This part carries a robot arm along a floor track. Datum: the middle of its top face, x along the track, in mm.

- Below: four rail blocks at (±190, ±250), 112 long, each with M10 threads 62 x 82 apart.
- Above: the robot's foot, 436 square, with M20 screws at (±185, ±185) and 12 mm pins at (-130, 196) and (130, -196).
- Below the front: a drive bracket with M8 threads at y = -366, x = -210, -186, -70 and -46.
- Below the middle: a stop dog with M10 threads at x = ±22.
- Front edge: a hood of 4 mm sheet, with M5 screws at y = -390, x = -240, -95, 50 and 195; their heads must stay below the top face.
- Both ends: bellows frames, 800 wide, with M6 screws at y = ±110 and ±330, 12 below the top.
- Below the rear edge: a grease manifold, 110 x 20, with M5 screws at (±48, 380).
- Over the rack: a lubricating brush with an M8 stud at (-28, -335).
- In the rear rail's pad: a seat for a 5 mm pin, at (80, 274) when the carriage is at mid-stroke.
- Tilting loads: 15 kN on one rail's blocks, 19 kN on one end's.
- Length at most 600. 300 a year.

Across the track the foot screws stand 65 inside the blocks, along it only 5, so the plate bends over a short lever. At 24 thick and 530 long, less two M20 holes, the stress is 15,000 × 65 / 47,000 = 21 MPa. A tilt along the track asks more: each block of one end then takes 9.5 kN over the same 65 across, on half that section, which gives 9,500 × 65 / 23,500 = 26 MPa. The thickness also gives the M20 threads 1.2 diameters, so no nuts are needed underneath.

The blank is laser-cut from 30 mm S235 plate and faced on both sides; plate of 25 would leave only 0.5 a side, less than it may be bowed over its 800. The four block seats are cut in one set-up, because a step between them would strain the rails; the foot's seat is cut in another.

The block screws are sunk 11 deep. Some of them lie at y = ±209, under the foot, whose edge is at 218. Along the front a rebate 22 wide and 14 deep takes the hood's sheet and leaves its screw heads 5 below the top.

A reamed 5 mm hole over the rear rail's pad takes the pin that sets the track's zero. Threads underneath hold a grease manifold and a rack brush.

The model, in build123d:

```python
"""Carriage."""

import math
from collections import namedtuple
from functools import cache
from build123d import *

FOOT_Z = 275  # height of the carriage's top above the floor; in this model the top is at z = 0
PIN = 5
PITCH = {3: 0.5, 4: 0.7, 5: 0.8, 6: 1, 8: 1.25, 10: 1.5, 12: 1.75, 16: 2, 20: 2.5}
TAP_DRILL = {3: 2.5, 4: 3.3, 5: 4.2, 6: 5, 8: 6.8, 10: 8.5, 12: 10.2, 16: 14, 20: 17.5}
CLEAR = {3: 3.4, 4: 4.5, 5: 5.5, 6: 6.6, 8: 9, 10: 11, 12: 13.5, 16: 17.5, 20: 22}
SUNK_HEAD = 13.44  # ISO 10642 M6
SPOT_FACE = {4: 8, 5: 10, 6: 11, 8: 15, 10: 18, 12: 20, 20: 36}
Holes = namedtuple("Holes", "face spots d depth kind sink over fine", defaults=("plain", None, 0, None))
Holes.__doc__ = "A pattern of holes under a face whose z points out of the metal. kind: plain, blind, countersunk, reamed, tapped or tapped through; sink: a counterbore (d, depth); over: metal above the face; fine: a fine thread's pitch."


def corners(x, y, at=(0, 0)):
    return tuple((at[0] + i * x, at[1] + j * y) for i, j in ((1, 1), (-1, 1), (-1, -1), (1, -1)))


def row(first, step, count, y=0):
    return tuple((first + k * step, y) for k in range(count))


UP, DOWN = Rot(0, 0, 0), Rot(180, 0, 0)
LEFT, RIGHT = Rot(-90, 0, 0), Rot(90, 0, 0)  # z along +y, -y
RAIL_Y = 250
BLOCK_H = 48
BLOCK_X = 190
CARRIAGE_L, CARRIAGE_W, CARRIAGE_T, REBATE_W, REBATE_D = 530, 800, 24, 22, 14
RACK_MODULE = 3
RACK_H = 30
RACK_Y = -335
RACK_Z = 123
PINION_TEETH = 24
PINION_R = RACK_MODULE * PINION_TEETH / 2
DRIVE_X, DRIVE_Z = -128, RACK_Z + RACK_H - RACK_MODULE + PINION_R
BRACKET_T = 20
BRACKET_Y = -376
SHIM_T = 3
BRACKET_TOP = FOOT_Z - CARRIAGE_T - SHIM_T - DRIVE_Z
FRAME_SPOTS = tuple((x, FOOT_Z - CARRIAGE_T / 2) for x, _ in row(-330, 220, 4))
BLOCK_TAPS = Holes(Pos(0, 0, BLOCK_H), corners(31, 41), 10, 18, "tapped")
BLOCK_SPOTS = corners(BLOCK_X, RAIL_Y)
CARRIAGE_BLOCK_HOLES = Holes(UP, tuple((a + x, b + y) for a, b in BLOCK_SPOTS for x, y in BLOCK_TAPS.spots), CLEAR[10], CARRIAGE_T, sink=(SPOT_FACE[10], 11))
BRACKET_TAPS = Holes(Pos(0, BRACKET_TOP, BRACKET_T / 2) * LEFT, ((-82, 0), (-58, 0), (58, 0), (82, 0)), 8, 18, "tapped")
CARRIAGE_DRIVE_HOLES = Holes(UP, tuple((DRIVE_X + x, BRACKET_Y + BRACKET_T / 2) for x, _ in BRACKET_TAPS.spots), CLEAR[8], CARRIAGE_T, sink=(SPOT_FACE[8], 9))
DOG_TAPS = Holes(UP, ((-22, 0), (22, 0)), 10, 20, "tapped")
CARRIAGE_DOG_HOLES = Holes(UP, DOG_TAPS.spots, CLEAR[10], CARRIAGE_T, sink=(SPOT_FACE[10], 11))
TRACK_ZERO_AT = (80, 24)  # at mid-stroke a pin drops through the carriage into the rear rail's pad
CARRIAGE_ZERO = Holes(Pos(0, RAIL_Y, 0), (TRACK_ZERO_AT,), PIN, CARRIAGE_T, "reamed")
MANIFOLD = (110, 20, 16)
MANIFOLD_TAPS = Holes(Pos(0, CARRIAGE_W / 2 - MANIFOLD[1], -CARRIAGE_T) * DOWN, ((-48, 0), (48, 0)), 5, 12, "tapped")
BRUSH_TAP = Holes(Pos(DRIVE_X + 100, RACK_Y, -CARRIAGE_T) * DOWN, ((0, 0),), 8, 14, "tapped")
HOOD_SPOTS = row(-240, 145, 4, REBATE_W / 2 - CARRIAGE_W / 2 - 1)
CARRIAGE_HOOD_TAPS = Holes(Pos(0, 0, -REBATE_D), HOOD_SPOTS, 5, CARRIAGE_T - REBATE_D, "tapped through")
CARRIAGE_END_TAPS = [Holes(Rot(0, 0, turn) * Pos(0, -CARRIAGE_L / 2, -FOOT_Z) * RIGHT, FRAME_SPOTS, 6, 12, "tapped") for turn in (90, -90)]
FOOT_SPOTS, FOOT_DOWEL_SPOTS = corners(185, 185), ((-130, 196), (130, -196))  # a round dowel and a diamond pin
CARRIAGE_FOOT_TAPS = Holes(UP, FOOT_SPOTS, 20, CARRIAGE_T, "tapped through")
CARRIAGE_DOWELS = Holes(UP, FOOT_DOWEL_SPOTS, 12, 14, "reamed")
FROM_BASE = (Align.CENTER, Align.CENTER, Align.MIN)
CUT = Mode.SUBTRACT


def rod(d, z0, z1, frame=UP, mode=Mode.ADD, spots=((0, 0),)):
    """A cylinder along the frame's z."""
    with Locations(*[frame * Pos(x, y, min(z0, z1)) for x, y in spots]):
        Cylinder(d / 2, abs(z1 - z0), align=FROM_BASE, mode=mode)


def cone(d0, z0, d1, z1, frame=UP, mode=Mode.ADD, spots=((0, 0),)):
    (z0, d0), (z1, d1) = sorted(((z0, d0), (z1, d1)))
    with Locations(*[frame * Pos(x, y, z0) for x, y in spots]):
        Cone(d0 / 2, d1 / 2, z1 - z0, align=FROM_BASE, mode=mode)


def block(x, y, z, frame=UP, mode=Mode.ADD):
    """A box between (from, to) on each axis; a single size is centred."""
    x, y, z = (sorted(v) if isinstance(v, tuple) else (-v / 2, v / 2) for v in (x, y, z))
    with Locations(frame * Pos(x[0], y[0], z[0])):
        Box(x[1] - x[0], y[1] - y[0], z[1] - z[0], align=(Align.MIN,) * 3, mode=mode)


def slab(w, h, r, z0, z1, frame=UP, mode=Mode.ADD, draft=0):
    """A rounded rectangle from z0 to z1, narrowing that way by the draft."""
    inset = abs(z1 - z0) * math.tan(math.radians(draft))
    with BuildSketch(Plane(frame * Pos(0, 0, z0))) as first:
        RectangleRounded(w, h, r)
    if not draft:
        return extrude(first.sketch, amount=z1 - z0, mode=mode)
    with BuildSketch(Plane(frame * Pos(0, 0, z1))) as last:
        RectangleRounded(w - 2 * inset, h - 2 * inset, r - inset)
    return loft([first.sketch, last.sketch], ruled=True, mode=mode)


def drill_depth(holes):
    """A blind thread is drilled three pitches deeper."""
    return holes.depth + (3 * PITCH[holes.d] if holes.kind == "tapped" else 0)


def drilled(*patterns):
    for holes in patterns:
        rod(holes.d, holes.over, -holes.depth, holes.face, CUT, holes.spots)
        if holes.kind == "tapped":
            rod(TAP_DRILL[holes.d], -holes.depth, -drill_depth(holes), holes.face, CUT, holes.spots)
        if holes.kind == "blind":
            cone(holes.d, -holes.depth, 0, -holes.depth - 0.3 * holes.d, holes.face, CUT, holes.spots)
        if holes.kind == "countersunk":
            cone(SUNK_HEAD + 2 * holes.over, holes.over, holes.d, (holes.d - SUNK_HEAD) / 2, holes.face, CUT, holes.spots)
        if holes.sink:
            rod(holes.sink[0], holes.over, -holes.sink[1], holes.face, CUT, holes.spots)


@cache
def make_carriage():
    with BuildPart() as carriage:
        slab(CARRIAGE_L, CARRIAGE_W, 5, -CARRIAGE_T, 0)
        block(CARRIAGE_L, (-CARRIAGE_W / 2, REBATE_W - CARRIAGE_W / 2), (-REBATE_D, 0), mode=CUT)
        drilled(CARRIAGE_BLOCK_HOLES, CARRIAGE_DRIVE_HOLES, CARRIAGE_DOG_HOLES, CARRIAGE_HOOD_TAPS, CARRIAGE_FOOT_TAPS, CARRIAGE_DOWELS, *CARRIAGE_END_TAPS, CARRIAGE_ZERO, MANIFOLD_TAPS, BRUSH_TAP)
    return carriage.part


result = make_carriage()
```
